A cast robot arm has an opening, 70 by 110 mm, that needs a cover. The same piece is to carry the clamp of the cable harness further up the arm, so that the harness keeps a long loop at the shoulder.

From the middle of the opening, y up the arm:
- the machined pad round the opening has four M6 threads at x ±48, y ±65;
- the clamp stands on two 16 mm spacers at x ±42, y 210, held by M6 screws from outside;
- above the pad the arm's skin lies about 5 mm below the pad's face;
- the next cover begins at y 280.

The harness may pull on the clamp with 200 N, square to the arm. Dust and scale outside. 1,000 a year.

Cover and bracket can be one flat plate, because the arm's skin lies below the pad's face. A tongue that runs straight on past the pad simply stands free of it, without a bend.

The plate is laser cut from mild steel S235, 124 mm wide, 300 long and 8 thick. It reaches from y −80 to 220, so both spacers stand fully on it, and 60 mm remain to the next cover.

The upper cover screws are the tongue's root. 200 N at 210 − 65 = 145 mm gives 29 N m, which on 124 by 8 mm, less the two screw holes, is 25 MPa. I keep 8 mm all the same, because the clamp's M6 threads are cut into the plate and want that depth; nobody can reach behind the tongue with a nut.

The four cover holes are plain 6.6 mm, and the corners are rounded by 14 mm.

The part in CadQuery (millimetres):

```python
"""Long hatch. The origin is the middle of the plate's inner face, 70 up the arm from the middle of the opening; Y points up the arm, Z outward."""

import cadquery as cq

CLEARANCE = {3: 3.4, 4: 4.5, 5: 5.5, 6: 6.6, 8: 9, 10: 11, 12: 13.5, 16: 17.5, 20: 22}
HATCH_SIZE = (124, 160)
HATCH_SCREWS = (96, 130)
HATCH_THICK = 8
HATCH_CORNER = 14
HATCH_TONGUE, TONGUE_CLAMP = 140, 210  # the lower hatch reaches up the arm with its clamp, which leaves the harness a long loop at the shoulder
CLAMP_SCREWS = 84
CLAMP_THREAD = 6  # M6, tapped through
CLAMP_SPOTS = [(side * CLAMP_SCREWS / 2, 0) for side in (-1, 1)]

plate = (
    cq.Workplane("XY")
    .box(HATCH_SIZE[0], HATCH_SIZE[1] + HATCH_TONGUE, HATCH_THICK, centered=(True, True, False))
    .edges("|Z")
    .fillet(HATCH_CORNER)
)

# hatch screws
plate = (
    plate.faces(">Z")
    .workplane(origin=(0, -HATCH_TONGUE / 2, HATCH_THICK))
    .rarray(*HATCH_SCREWS, 2, 2)
    .hole(CLEARANCE[6])
)

# clamp screws
result = (
    plate.faces(">Z")
    .workplane(origin=(0, TONGUE_CLAMP - HATCH_TONGUE / 2, HATCH_THICK))
    .pushPoints(CLAMP_SPOTS)
    .hole(CLAMP_THREAD)
)
```
